All distances run from the face where the screw's head bears.
- Job: draws the moving jaw of a miniature vise toward the fixed one, and pushes it open again.
- Post: 8.3 mm plain bore, ending at 13.2 mm. The head's seat is 11.6 mm across.
- Retainer behind the post: bought E-clip, DIN 6799 size 6, 0.7 mm thick, for a groove 6 mm across.
- Moving jaw: M8 x 1.25 thread from 34.7 to 54.2 mm when shut, and 30 mm further out when open.
- The frame ends at 75.2 mm; nothing should stick out past it.
- Handle: a sliding 3.5 mm bar across the head, with ends later pinched to 4.4 mm that must not pass.
- Load: 1.1 N m from the bar, 700 N of pull.
- Indoors, hand sweat; 100,000 a year.

The pull is modest. At the clip's groove, the thinnest place, 700 N on 28.3 mm² is 25 MPa. Soft C10C is strong enough, and it suits cold heading and thread rolling, which are quick and waste little at this volume. Nickel plating guards against sweat.

The screw is 73 mm long under the head. That stays inside the frame's end and leaves 8.3 mm in the jaw at 30 mm open. The thread starts at 28.5 mm, ahead of the jaw's shut position, so it never stops the jaw from closing. A short cone leads from the 8 mm shank down to the 7.19 mm rolling diameter.

The head is 11 mm across, to fit its seat, and 9.5 mm long. Its 3.8 mm cross hole passes the bar but not the pinched ends. The groove is cut at 16 mm, which leaves the screw 2.8 mm of float; about two turns are lost on reversing.

The model, in CadQuery:

```python
"""Jaw screw."""

import cadquery as cq

THREAD, PITCH = 8, 1.25
ROLL_D = THREAD - 0.65 * PITCH
HEAD_L, HEAD_R, HEAD_EDGE, NECK_R, TIP_CHAMFER = 9.5, 1.2, 0.3, 0.2, 0.7
JAW_HEAD_D, JAW_SCREW_L, SHANK_L, CONE_L, JAW_THREAD_L = 11, 73, 24.5, 1.5, 44.5
CLIP_AT = 16
GROOVE_D = 6
GROOVE_W = 0.75
BAR_HOLE = 3.8

r, groove_end = THREAD / 2, -CLIP_AT - GROOVE_W
head_r, tip = JAW_HEAD_D / 2, -JAW_SCREW_L
groove = [(r, -CLIP_AT), (GROOVE_D / 2, -CLIP_AT), (GROOVE_D / 2, groove_end), (r, groove_end)]
neck = [(r, -SHANK_L), (ROLL_D / 2, -SHANK_L - CONE_L)]
# a rolled thread, from its run-out to its chamfered tip
threaded = [(ROLL_D / 2, tip + JAW_THREAD_L), (r, tip + JAW_THREAD_L), (r, tip + TIP_CHAMFER), (r - TIP_CHAMFER, tip)]

# the head bears at z = 0
turned = (
    cq.Workplane("XZ")
    .moveTo(0, HEAD_L)
    .lineTo(head_r - HEAD_R, HEAD_L)
    .tangentArcPoint((head_r, HEAD_L - HEAD_R), relative=False)
    .lineTo(head_r, HEAD_EDGE)
    .tangentArcPoint((head_r - HEAD_EDGE, 0), relative=False)
    .lineTo(r + NECK_R, 0)
    .tangentArcPoint((r, -NECK_R), relative=False)
    .polyline([*groove, *neck, *threaded, (0, tip)], includeCurrent=True)
    .close()
    .revolve(360, (0, 0, 0), (0, 1, 0))
)

# the cross hole for its bar along x
bar_hole = cq.Workplane("YZ", origin=(0, 0, HEAD_L / 2)).circle(BAR_HOLE / 2).extrude(JAW_HEAD_D, both=True)

result = turned.cut(bar_hole)
```
